The lever of a nail clipper turns on a 2 mm cross pin that stands out on both sides of a 4 mm post, and everything here is measured from that pin's axis. Stowed, it points to the tail and lies parallel to the upper jaw, whose outer face passes 1.64 mm below the axis, falls at 6.2° to the rear and pushes up under the lever's front end to keep it down; turned over for cutting, it bears on the same face with an arm of about 8 mm, while a thumb presses with up to 50 N at 65 mm, which puts 400 N on the jaw. A plastic grip, 5.6 mm thick, 16.4 mm wide at its neck and 24.4 mm at a round pad centred 65 mm back, is moulded onto it and must never pull off; 300,000 a year are needed for damp bathrooms.

One length of 3.2 mm wire, bent into a hairpin, straddles the post and needs no joint. It is 420 stainless, hardened after bending and drilling. Its legs are 7.6 mm apart between centres, which leaves 0.2 mm on each side of the post.

Each leg is cranked by 35°, 8.5 mm from the pin. Turned over, these bends are the fulcrum. They carry the most bending: 50 × 57.7 / 2 / 3.22 ≈ 450 MPa. Their 6.5 mm radius is two wire diameters.

The ends run 2.7 mm past the pin and have 2.1 mm holes, so the lever turns freely. A flat 1.6 mm below the axis seats each leg on the jaw. It is tilted by 1°, so that in the stowed place its front edge takes the jaw's push and turns the lever down.

At the far end the legs splay by 15° into a loop of 7.5 mm radius. It is wider than the legs, so the grip cannot slide off.

The model, in FreeCAD:

```python
"""Lever, as stowed: x runs back from the corner of the cranks, midway between the legs; the pin's axis is at PIN_AT, 7 mm ahead of that origin and 4.9 mm below it."""

from math import cos, radians, sin, tan
import FreeCAD as App
import Part
from FreeCAD import Vector

SPREAD = 6.2
PIN_HOLE = 2.1
WIRE, LEG_Y, NOSE, NOSE_R, FULCRUM = 3.2, 3.8, 2.7, 1, 8.5
CRANK, WIRE_R, TILT = 35, 6.5, 6.2  # TILT: the fall of the stored lever
SEAT_H, SEAT_BIAS = 1.6, 1  # a flat under the nose spans the pin, and seats the lever SEAT_BIAS below its stored place
SPLAY, LOOP_R = 15, 7.5  # the loop that locks the grip
PAD_X = 57.7


def step(point, length, angle):
    return point[0] + length * cos(radians(angle)), point[1] + length * sin(radians(angle))


def bent_wire(points):
    """Edges from the first point to the last, with each corner bent to WIRE_R."""
    edges, start = [], points[0]
    for before, corner, after in zip(points, points[1:], points[2:]):
        back = (before - corner).normalize()
        ahead = (after - corner).normalize()
        half = back.getAngle(ahead) / 2
        bend_start = corner + back * (WIRE_R / tan(half))
        bend_end = corner + ahead * (WIRE_R / tan(half))
        bend_middle = corner + (back + ahead).normalize() * (WIRE_R / sin(half) - WIRE_R)
        edges.append(Part.LineSegment(start, bend_start).toShape())
        edges.append(Part.Arc(bend_start, bend_middle, bend_end).toShape())
        start = bend_end
    edges.append(Part.LineSegment(start, points[-1]).toShape())
    return edges


SEAT_ANGLE = TILT - SPREAD + SEAT_BIAS
SPLAY_X = PAD_X - LOOP_R / sin(radians(SPLAY)) + LEG_Y / tan(radians(SPLAY))
PIN_AT = step((0, 0), FULCRUM, 180 + CRANK)
TIP_AT = step(PIN_AT, NOSE, 180 + CRANK)

tip = Vector(TIP_AT[0], LEG_Y, TIP_AT[1])
loop = Vector(*step((PAD_X, 0), LOOP_R, 90 + SPLAY), 0)
leg = [tip, Vector(0, LEG_Y, 0), Vector(SPLAY_X, LEG_Y, 0), loop]
other_leg = [Vector(p.x, -p.y, p.z) for p in reversed(leg)]
bow = Part.Arc(loop, Vector(PAD_X + LOOP_R, 0, 0), other_leg[0]).toShape()
path = Part.Wire([*bent_wire(leg), bow, *bent_wire(other_leg)])

profile = Part.Wire(Part.Circle(tip, Vector(-TIP_AT[0], 0, -TIP_AT[1]), WIRE / 2).toShape())
lever = path.makePipeShell([profile], True, False)
nose_edges = [e for f in lever.Faces if isinstance(f.Surface, Part.Plane) for e in f.Edges]
lever = lever.makeFillet(NOSE_R, nose_edges)

pin_hole = Part.makeCylinder(
    PIN_HOLE / 2, 4 * LEG_Y, Vector(PIN_AT[0], -2 * LEG_Y, PIN_AT[1]), Vector(0, 1, 0)
)
below_seat = Part.makeBox(
    4 * LEG_Y, 4 * LEG_Y, WIRE, Vector(-2 * LEG_Y, -2 * LEG_Y, -SEAT_H - WIRE)
)
below_seat.rotate(Vector(0, 0, 0), Vector(0, 1, 0), -SEAT_ANGLE)
below_seat.translate(Vector(PIN_AT[0], 0, PIN_AT[1]))

result = lever.cut(pin_hole).cut(below_seat)
Part.show(result)
```
